Two axes of a desktop screw-driving machine find their zero with a slotted light switch. This part rides on each axis's carriage and breaks the beam.

- Datums: the carriage's seat face, and the middle plane of the switch's slot, which is square to that face and runs along the travel.
- The slot is 5 mm wide and 8 mm deep. Its mouth is 14 mm from the seat.
- The seat has two M3 threads, 10 mm apart along the travel and 11 mm to one side of the slot's middle plane.
- At zero, the middle of the two threads is still 9 mm short of the beam. The carriage can overrun by up to 17 mm: 2 mm to a rubber buffer, and the buffer's own 15 mm. The beam must be broken from zero to the end of that overrun.
- The carriage moves at up to 800 mm/s, and nothing may touch the switch.
- Dry indoor workshop.
- 240 a year.

The job is to put a thin blade into a slot without touching it, and to keep the beam dark through an overrun. An angle laser-cut from 1 mm stainless 304 and bent once does both, and needs no coating in a dry workshop.

- **Blade height, 20 mm:** the slot's mouth is 14 mm away, so the blade enters by 6 mm and stays 2 mm off the slot's floor. At 1 mm thick it has 2 mm free on each side.
- **Blade length, 20 mm:** it reaches 10 mm each way from the middle of the screws. At zero it covers the beam by 1 mm. After 17 mm of overrun, 2 mm of blade is still past the beam.
- **Foot:** it ends 15 mm from the blade's middle plane, 4 mm beyond the screw centres, so an M3 button head of 5.7 mm bears fully.
- **Holes, 3.4 mm:** they leave 0.2 mm each way to centre the blade in the slot.

The part in build123d (millimetres):

```python
"""Home vane. Its foot lies on z = 0, its blade runs through the home sensor's slot."""

from build123d import *

UP = (0, 0, 1)
HOME = Location()
CUT = Mode.SUBTRACT


def about(middle, size):
    return middle - size / 2, middle + size / 2


def mid(span):
    return sum(span) / 2


def facing(at, way, x=None):
    return Plane(origin=at, z_dir=way, x_dir=x).location


CLEARANCE = {3: 3.4, 4: 4.5, 5: 5.5, 6: 6.6, 8: 9, 10: 11}
VANE_L, VANE_T, VANE_REACH, VANE_FOOT, VANE_HOLES = 20, 1, 20, 15, (about(0, 10), 11)


def grid(way, xs, ys, zs):
    xs, ys, zs = [v if isinstance(v, (list, tuple)) else [v] for v in (xs, ys, zs)]
    return [facing((x, y, z), way) for x in xs for y in ys for z in zs]


def boss(d, span, seats=(HOME,), mode=Mode.ADD):
    """A round of diameter d along the z of each seat."""
    with Locations(*(seat * Pos(0, 0, mid(span)) for seat in seats)):
        Cylinder(d / 2, abs(span[1] - span[0]), mode=mode)


def bore(d, span, seats=(HOME,)):
    boss(d, span, seats, CUT)


def outline(corners):
    """A sketch through corners (u, v) or (u, v, radius)."""
    turning = sum(a[0] * b[1] - a[1] * b[0] for a, b in zip(corners, [*corners[1:], corners[0]]))
    with BuildSketch() as sketch:
        Polygon(*(c[:2] for c in (corners if turning > 0 else corners[::-1])), align=None)
        for u, v, radius in (c for c in corners if len(c) == 3):
            fillet(sketch.vertices().sort_by_distance((u, v, 0))[0], radius)
    return sketch.sketch


def pad(sketch, axis, span, mode=Mode.ADD, at=HOME):
    """Extrudes a sketch over a span of the axis. Its u, v are y, z along "x"; x, z along "y"; x, y along "z"."""
    plane = {"x": Plane.YZ.offset(min(span)), "y": Plane.XZ.offset(-max(span)), "z": Plane.XY.offset(min(span))}[axis]
    place = at * plane.location
    extrude(place * sketch, amount=abs(span[1] - span[0]), dir=Plane(place).z_dir, mode=mode)


t = VANE_T
with BuildPart() as part:
    pad(outline([(VANE_FOOT, 0), (-t / 2, 0, 2 * t), (-t / 2, VANE_REACH), (t / 2, VANE_REACH), (t / 2, t, t), (VANE_FOOT, t)]), "x", about(0, VANE_L))
    bore(CLEARANCE[3], (0, t), grid(UP, *VANE_HOLES, 0))

result = part.part
```
